Two sheets of 4 mm rubber hang across the front of a mower's deck to stop stones. Brush pushes through them all day and would tear them off their bolts, so they need something to hold them along their whole width.

Eleven M6 bolts, 53 mm apart and centred on the machine, go through your part, the rubber and the deck's steel front lip. The bolt line is the datum. The lip is 562 mm wide and ends 13 mm below the line. The rubber is 572 mm wide and reaches from 16 above to 44 below. Slits run up it from the bottom edge to 14 below the line, and the flaps between them must swing freely. Hirers replace torn rubber themselves. Your part is the foremost piece of the deck and meets stumps first. We need 500 a year.

Bolt heads alone would pull through rubber, so a continuous steel strip spreads the clamping between them. It is 562 mm long, as wide as the lip behind it, and has eleven 6.6 mm holes at the bolts' 53 mm spacing. The end holes are 16 mm from the ends.

The strip is 22 mm wide. Its lower edge lies 11 mm below the bolts: 3 mm above the ends of the slits, so every flap is free, and 2 mm above the lip's edge, so the rubber is always backed by steel where it is clamped. On either side of each hole 7.7 mm remains.

I take 3 mm S235, cut by laser and painted. A flat bar with drilled holes would do the same job, but the laser cuts outline and holes in one go. The corners are rounded to 3 mm, since this edge meets brush and hands. It is symmetrical and fits either way round.

The part in CadQuery (millimetres):

```python
"""Guard strip."""

import cadquery as cq

CLEAR = {3: 3.4, 4: 4.5, 5: 5.5, 6: 6.6, 8: 9, 10: 11, 12: 13}  # clearance holes by thread
MEDIUM = 3
DECK_HALF = 290
DECK_RELIEF = 9
GUARD_BOLTS = range(-265, 266, 53)
STRIP_WIDTH = 22

strip = (
    cq.Workplane("XY")
    .rect(2 * (DECK_HALF - DECK_RELIEF), STRIP_WIDTH)
    .extrude(MEDIUM)
    .edges("|Z")
    .fillet(3)
)
holes = (
    cq.Workplane("XY")
    .pushPoints([(y, 0) for y in GUARD_BOLTS])
    .circle(CLEAR[6] / 2)
    .extrude(MEDIUM)
)

result = strip.cut(holes)
```
